The last gear of a toy's leg drive must pass its torque through a slipping clutch, so that a child can force the leg. Heights count from the lower face of its teeth. It sits on an 8 mm sleeve and turns on it only when the clutch slips. A 9-tooth pinion of module 0.7, with 25 degree flanks and a profile shift of +0.3 modules, drives it 4 to 1 at a centre distance of 15.65 mm and reaches from -1.1 to 5.1 mm. Above lies a clutch ring, 18.4 mm across, from 2.4 to 4.6 mm. Its underside has 12 teeth, 0.6 mm high with 45 degree flanks, between radii of 6.2 and 9.05 mm. Below, a coil spring 10.4 mm across pushes up with 33 N at -0.5 mm. It stands in a well of the case, 10.9 mm across at its narrowest, whose rim lies at -0.8 mm. Slip comes at about 0.5 N m. The case is greased. Yearly need: 200,000.

The ring has to sit inside the gear to keep the drive narrow. The gear is therefore a cup: 36 teeth outside, a recess of 19.2 mm inside, and a floor 1.8 mm thick with 12 matching clutch teeth on it. About 1.8 mm of rim remains between the recess and the tooth roots.

At slip the outer teeth carry 0.5 N m / 12.6 mm = 40 N. The gear is 5.5 mm wide, of which 5.1 mm mesh. With a form factor of about 0.35 that gives 32 MPa, which acetal stands for the moments that a slip lasts.

A short hub stands out 0.5 mm below for the spring to press on, and rises inside the cup to lengthen the bore. The bore is 8.2 mm, so the gear can turn on the sleeve and slide 0.6 mm down it, against the spring, as the clutch teeth ride over each other. It is moulded with gear teeth, clutch face and bore in one mould half, which keeps them concentric.

The model, in CadQuery:

```python
"""Output gear."""

import math
import cadquery as cq

COARSE = 0.7
WHEEL = 36
PRESSURE_ANGLE = 25
SHIFT = 0.3
BACKLASH = 0.14
DEDENDUM, ROOT_ROUND, PINION_TOPPED = 1.3, 0.5, 0.13  # in modules
OUTPUT_Y, OUTPUT_WIDTH, OUTPUT_WEB = 18.8, 5.5, 1.8
CLUTCH_TEETH, CLUTCH_DEPTH, CLUTCH_RADII, CLUTCH_FLANK = 12, 0.6, (6.2, 9.2), 45
SLEEVE_D = 8
SPRING_Y = 8.3
SPRING_FITTED = 10
SHAFT_ROOM = 10.9
RUNNING = 0.2


def tan(angle):
    return math.tan(math.radians(angle))


def polar(radius, angle):
    return radius * math.cos(math.radians(angle)), radius * math.sin(math.radians(angle))


def teeth(module, count, shift):
    """Involute teeth with fully rounded roots; the first points along x."""
    pitch = module * count / 2
    base, root = polar(pitch, PRESSURE_ANGLE)[0], pitch - module * (DEDENDUM - shift)
    tip, foot = pitch + module * (1 + shift - (PINION_TOPPED if shift > 0 else 0)), max(base, root + module * ROOT_ROUND)
    flank = (foot + tip) / 2

    def involute(r):
        angle = math.acos(min(base / r, 1))
        return math.degrees(math.tan(angle) - angle)

    def half(r):
        thickness = module * (math.pi / 2 + 2 * shift * tan(PRESSURE_ANGLE) - BACKLASH)
        return math.degrees(thickness / (2 * pitch)) + involute(pitch) - involute(r)

    outline = cq.Workplane("XY").moveTo(*polar(foot, -half(foot)))
    for k in range(count):
        middle = 360 * k / count
        outline = (
            outline.threePointArc(polar(flank, middle - half(flank)), polar(tip, middle - half(tip)))
            .lineTo(*polar(tip, middle + half(tip)))
            .threePointArc(polar(flank, middle + half(flank)), polar(foot, middle + half(foot)))
            .threePointArc(polar(root, middle + 180 / count), polar(foot, middle + 360 / count - half(foot)))
        )
    return outline.close()


def clutch_tooth(z):
    """Face tooth with sloping flanks: they ride over each other at about 0.5 N m."""
    inner, outer = CLUTCH_RADII

    def half(r):
        return r * tan(90 / CLUTCH_TEETH) + CLUTCH_DEPTH / 2 * tan(CLUTCH_FLANK) - 0.03

    return (
        cq.Workplane("XY", origin=(0, 0, z))
        .polyline([(inner, -half(inner)), (outer - 0.15, -half(outer)), (outer - 0.15, half(outer)), (inner, half(inner))])
        .close()
        .extrude(CLUTCH_DEPTH, taper=CLUTCH_FLANK)
    )


recess_r = CLUTCH_RADII[1] + 0.4
recess = cq.Solid.makeCone(recess_r, recess_r + OUTPUT_WIDTH * tan(1), OUTPUT_WIDTH, cq.Vector(0, 0, OUTPUT_WEB))

gear = teeth(COARSE, WHEEL, -SHIFT).extrude(OUTPUT_WIDTH).cut(cq.Workplane(obj=recess))

tooth = clutch_tooth(OUTPUT_WEB)
for k in range(CLUTCH_TEETH):
    gear = gear.union(tooth.rotate((0, 0, 0), (0, 0, 1), 360 * k / CLUTCH_TEETH))

spring_seat = OUTPUT_Y - SPRING_Y - SPRING_FITTED
hub = (
    cq.Workplane("XY", origin=(0, 0, -spring_seat))  # the spring bears here
    .circle(SHAFT_ROOM / 2 - 0.3)
    .extrude(spring_seat + OUTPUT_WEB + CLUTCH_DEPTH - 0.1)
)
bore = cq.Workplane("XY").circle((SLEEVE_D + RUNNING) / 2).extrude(2 * OUTPUT_WIDTH, both=True)

result = gear.union(hub).cut(bore)
```
